Design the collar that slides along the boom of a leash arm and carries the leash. One per arm, 3,000 a year.

The boom is a 28 mm square stainless tube with 4 mm corners. From the collar's centre, a vertical M6 stud comes down through the top to press on the boom; its nut, 10 mm across flats, is welded on top of your piece. A 4 mm stainless wire eye with legs 12 mm apart is welded centrally underneath.

The leash pulls the eye down with 250 N. When tightened, the stud presses on the boom with about 2.1 kN, and your piece takes the reaction. It must slide freely with the stud loosened and not jam. Along the boom it may take up to 60 mm. It works among wet hair and disinfectant.

A square tube cannot turn on a square boom, so the eye always hangs below. A 34 × 2.5 mm tube has a 29 mm bore, 1 mm more than the boom. Over a length of 50 mm that play lets it tilt by about 1°, so it slides without jamming.

The stud sets the wall. It lifts the top with 2.1 kN across a 29 mm span. With both sides holding, and the full length less the hole at work: 2,100 × 29 / 8 / 45 mm³ = 169 MPa, against about 210 for 304 stainless. By the same rough sum a 2 mm wall would pass 260 MPa. A tightening test must confirm the choice. The leash's 250 N is small beside this.

Stainless suits the wet and welds to the nut and eye. The tube is sawn, drilled 6.6 mm through its top wall only, and tumbled so that no burr scratches the boom.

The part in CadQuery (millimetres):

```python
"""Slider."""

import cadquery as cq

SLIDER = (34, 2.5, 4)
SLIDER_L = 50
HEX = {6: (10, 4, 9, 1, 6.6), 8: (13, 5.3, 12, 1.25, 9)}


def square(tube, length):
    side, wall, r = tube
    bore = side - 2 * wall
    outer = cq.Workplane("XY").box(length, side, side).edges("|X").fillet(r)
    inner = cq.Workplane("XY").box(length, bore, bore).edges("|X").fillet(r - wall)
    return outer.cut(inner)


slider = square(SLIDER, SLIDER_L).cut(
    cq.Workplane("XY").circle(HEX[6][4] / 2).extrude(SLIDER[0])
)

result = slider
```
